- Top right rail of a balance's glass draught shield: guides a side door's head and carries one edge of the top door.
- Datum: the panes' lower edge, middle of the shield's front; x right, y rear, z up, mm. Glass is 3 thick.
- Front pane: centred y 3.5, edge x 87.75, top z 217.2. It supports the rail and sets its sideways place.
- Post: 10 square, at (77.5, 166), top z 211, M3 thread. Its height is truer than cut glass.
- Rear pane: centred y 174.5, edge x 84.25, top z 215.
- Side door: centred x 86.5, top z 220, slides rearward. Wide open, it lifts with about 2 N.
- Top door: edge x 81.5, underside z 217.5, front y 2.8, slides out rearward; shoved shut with 5 N per rail.
- Rear bar: lies over the post from z 213.5.
- Glide tapes, 3 x 0.5, go above the side door and beside the top door.
- 3,000 yearly; wiped with ethanol.

Two doors slide in this rail, one upright and one flat. I injection-mould it in ABS, 16 mm wide and 18 mm high, with one groove open downward and one open inward.

- **Side door groove:** 3.7 mm wide at the mouth, and the door's head stands 14 mm inside. Its roof falls to the rear, so the play under the tape is 1.2 mm in front, where cut glass sets the height, and 0.7 mm at the post.
- **Top door groove:** about 3.5 mm high. The lip above it holds the door's front edge down when the door hangs out behind. Its closed front end is the stop.
- **Front pane slot:** its end rests on the glass. Further inward it opens into the top door's groove, since only 0.2 mm of plastic would remain between them.
- **Rear end:** a 2.5 mm pad sits on the post. Above it the rail is cut away for the rear bar and the passing door.

The model, in build123d:

```python
"""Right rail. Here z = 0 lies 89 mm below the brief's datum: the panes' lower edge is at z = 89."""

from math import radians, tan
from build123d import *

SHIELD_X, SHIELD_L, RAIL_X, RAIL_Z, TOP_Z = 90, 178, 74, 295, 313
GLASS = 3
GROOVE = 3.7
GLUE_SLOT = 3.4
LIP = 2
DOOR_X, FRONT_Y, REAR_Y = 86.5, 3.5, 174.5  # middles of the grooves
IN_X, OUT_X = DOOR_X - GROOVE / 2, DOOR_X + GROOVE / 2
SILL_Z = 89
LID_Z = 306.5
BLOCK_Y = 157
POST_X = 77.5
POST_Y = 166
POST_TOP = 300
PAD_T = 2.5
POSTS = [(-POST_X, POST_Y), (POST_X, POST_Y)]
GLIDE_T = 0.5
DOOR_FRONT = FRONT_Y + GLASS / 2
DOOR_H = 220
DOOR_PLAY = 1.2
GROOVE_TOP, PANE_X = SILL_Z + DOOR_H + DOOR_PLAY + GLIDE_T, DOOR_X + 1.25
ROOF = Plane((0, 0, GROOVE_TOP)).rotated((-0.17, 0, 0))  # a door's head play falls from 1.2, where cut glass carries the rail, to 0.7 at the post
LID_FRONT = 2.8
ON_END = (Align.CENTER, Align.CENTER, Align.MIN)
CUT = Mode.SUBTRACT


def pad(x0, x1, y0, y1, z0, z1, draft=0.0, mode=Mode.ADD, r=0.0, plane=Plane.XY):
    """A block or pocket that narrows by its draft from z0 to z1."""
    with BuildSketch(plane.offset(z0)) as base:
        with Locations(((x0 + x1) / 2, (y0 + y1) / 2)):
            RectangleRounded(abs(x1 - x0), abs(y1 - y0), r) if r else Rectangle(abs(x1 - x0), abs(y1 - y0))
    return extrude(base.sketch, z1 - z0, taper=draft, mode=mode)


def pins(places, d, z0, z1, draft=0.0, mode=Mode.ADD, plane=Plane.XY):
    """Round bosses or holes that narrow by their draft from z0 to z1."""
    tip, start = d / 2 - abs(z1 - z0) * tan(radians(draft)), plane.offset(z0)
    turn = (0, 0, 0) if z1 > z0 else (180, 0, 0)
    with Locations(*[start * Pos(x, y) for x, y in places]):
        if draft:
            Cone(d / 2, tip, abs(z1 - z0), rotation=turn, align=ON_END, mode=mode)
        else:
            Cylinder(d / 2, abs(z1 - z0), rotation=turn, align=ON_END, mode=mode)


def rail_hollows():
    """What is open under the right rail: door groove, channel, slots for the panes and room for the post."""
    with BuildPart() as hollows:
        pad(IN_X, OUT_X, DOOR_FRONT - 0.5, SHIELD_L + 3, RAIL_Z, GROOVE_TOP, 0.5)
        split(bisect_by=ROOF, keep=Keep.BOTTOM)
        pad(RAIL_X + LIP, IN_X - LIP, FRONT_Y + 4, BLOCK_Y - LIP, RAIL_Z, LID_Z - LIP, 1)
        pad(RAIL_X - 3, PANE_X + 0.15, FRONT_Y - GLUE_SLOT / 2, FRONT_Y + GLUE_SLOT / 2, RAIL_Z, LID_Z - 0.3, 0.5)  # the slot's end sets the rail on the pane
        pad(RAIL_X - 3, DOOR_X, REAR_Y - GROOVE / 2, REAR_Y + GROOVE / 2, RAIL_Z, LID_Z - LIP, 0.5)
        pad(RAIL_X - 3, IN_X - LIP + 0.05, BLOCK_Y + 0.5, SHIELD_L + 3, RAIL_Z, POST_TOP, 0.5)
    return hollows.part


def rail_groove():
    """The top door's groove in the right rail, and the mouth of the front pane's slot."""
    with BuildPart() as groove:
        pad(LID_FRONT - 0.15, BLOCK_Y + 2, LID_Z - 0.1, LID_Z + GLASS + 0.5, RAIL_X - 3, IN_X - LIP, 0.5, plane=Plane.YZ)
        pad(FRONT_Y - GLUE_SLOT / 2, FRONT_Y + GLUE_SLOT / 2, LID_Z - 1, LID_Z + 0.2, RAIL_X - 3, IN_X - LIP, 0.5, plane=Plane.YZ)
    return groove.part


with BuildPart() as rail:
    pad(RAIL_X, SHIELD_X, 0, SHIELD_L, RAIL_Z, TOP_Z, 0.7, r=1.3)
    fillet(rail.edges().group_by(Axis.Z)[-1], 0.8)
    pad(RAIL_X - 3, IN_X - LIP + 0.15, BLOCK_Y, SHIELD_L + 3, TOP_Z, POST_TOP + PAD_T, 0.7, CUT)
    pad(RAIL_X - 3, IN_X - LIP, REAR_Y - GROOVE / 2, SHIELD_L + 3, POST_TOP, POST_TOP + PAD_T, mode=CUT)
    add([rail_hollows(), rail_groove()], mode=CUT)
    pins(POSTS[1:], 3.4, POST_TOP, POST_TOP + PAD_T, mode=CUT)

result = rail.part
```
